Two of these form the short walls of a grit hopper. Origin: centre of the mouth's lower edge; x outward, y along the wall, z up, in mm. The wall's outer face stands upright at x = 42 up to z = 48, then slopes to x = 390, z = 419. Front and rear plates meet it at y = ±42 below and ±240 on top. Their flanges, 24 wide on the slope and 22 at the mouth, lie inside it, with M5 14 from the corner, 50, 185, 320 and 455 up the slope, and at y = ±29, z = 25. Their rims fill the top corners beyond y = ±240.7. On top, a floor frame is clamped by M6 at x = 416, y = 0 and ±190; its lip stands at x = 428. Grit weighs 180 N, at most half of it on this wall, and must slide down. 6,000 a year.

Grit should slide, and a steeper wall slides better, but the height is given. The wall rises 371 mm over 348, which is 47 degrees; 60 degrees would take 603 mm. The corners with the long plates are flatter still, at 43, so flow there is to be tested.

The part is a plain trapezoid of 1.2 mm DC01 steel, laser cut, with two bends, then powder coated. Its slanting edges need no flanges, because the neighbours bring theirs. That keeps folding simple.

At the top, a level rim 36 mm wide reaches x = 426, which holds the M6 screws and stops 2 mm short of the frame's lip. It ends 1.2 mm before the neighbours' rims, and sealer fills the gap. At the bottom, an upright strip 48 mm high forms one side of the mouth.

Holes are 6 mm for M5 and 7.5 for M6, to allow for bend scatter. The part is symmetrical, so it fits either end.

The part in CadQuery (millimetres):

```python
"""Hopper side, drawn with its slope lying flat.

The origin is the middle of the lower bend's sharp outer corner, which is x = 42, z = 48 in the brief.
Here x runs along the wall, y up the slope and z out of its outer face.
The heights among the constants count from the ground, 397 below the mouth's lower edge.
"""

from math import atan, cos, degrees, radians, sin, tan
import cadquery as cq

SHEET = 1.2
CLEAR = {4: 4.5, 5: 6, 6: 7.5}  # clearance holes; M5 and M6 take up the scatter of the bends
LAP = 1
HALF_W = 430
FLOOR_Z = 820
FRAME_Z = FLOOR_Z - LAP
RIM_BOLT = 14
RIM_Z, RIM_W, RIM_D, RIM_OUT = FRAME_Z - LAP - 2 * SHEET, 390, 240, 36
MOUTH, THROAT_Z, MOUTH_Z, MOUTH_ROW = 42, 445, 397, 422  # MOUTH is half its width
STEEP, SHALLOW = (degrees(atan((RIM_Z - THROAT_Z) / (rim - MOUTH))) for rim in (RIM_D, RIM_W))
SEAM_ROWS = (50, 185, 320, 455)


def spread(up, own, other):
    """Half the width of a hopper wall, `up` its slope from the throat."""
    return MOUTH + up * sin(radians(own)) / tan(radians(other))


def setback(angle):
    """From the sharp corner on a blank's upper face to where the bend begins."""
    return SHEET * tan(radians(angle / 2))


def flange(half, y, way, angle, width):
    """An upward bend at `y` and the wall beyond it, `width` from the sharp corner; `way` is its direction along y."""
    flat = width - setback(angle)

    def at(r, turn, along=0):
        turn = radians(turn)
        return (
            y + way * (r * sin(turn) + along * cos(turn)),
            SHEET - r * cos(turn) + along * sin(turn),
        )

    return (
        cq.Workplane("YZ")
        .moveTo(*at(SHEET, 0))
        .threePointArc(at(SHEET, angle / 2), at(SHEET, angle))
        .lineTo(*at(SHEET, angle, flat))
        .lineTo(*at(2 * SHEET, angle, flat))
        .lineTo(*at(2 * SHEET, angle))
        .threePointArc(at(2 * SHEET, angle / 2), at(2 * SHEET, 0))
        .close()
        .extrude(half, both=True)
    )


slant = (RIM_Z - THROAT_Z) / sin(radians(SHALLOW))
low, top = setback(90 - SHALLOW), slant - setback(SHALLOW)
wide = RIM_D - 0.5

hopper = (
    cq.Workplane("XY")
    .polyline([(MOUTH, low), (wide, top), (-wide, top), (-MOUTH, low)])
    .close()
    .extrude(-SHEET)
    .union(flange(wide, top, 1, SHALLOW, RIM_OUT))
    .union(flange(MOUTH, low, -1, 90 - SHALLOW, THROAT_Z - MOUTH_Z))
)

# seam bolts, in the wall and in the tab at the mouth
wall = cq.Workplane("XY")
tab = cq.Workplane("XY").transformed(rotate=(SHALLOW - 90, 0, 0))
hopper = (
    hopper.copyWorkplane(wall)
    .pushPoints([(s * (spread(up, SHALLOW, STEEP) - 14), up) for s in (-1, 1) for up in SEAM_ROWS])
    .hole(CLEAR[5])
    .copyWorkplane(tab)
    .pushPoints([(x, MOUTH_ROW - THROAT_Z) for x in (13 - MOUTH, MOUTH - 13)])
    .hole(CLEAR[5])
)

# rim bolts
rim = cq.Workplane("XY", origin=(0, slant, 0)).transformed(rotate=(SHALLOW, 0, 0))
hopper = (
    hopper.copyWorkplane(rim)
    .pushPoints([(x, HALF_W - RIM_BOLT - RIM_W) for x in (-190, 0, 190)])
    .hole(CLEAR[6])
)

result = hopper
```
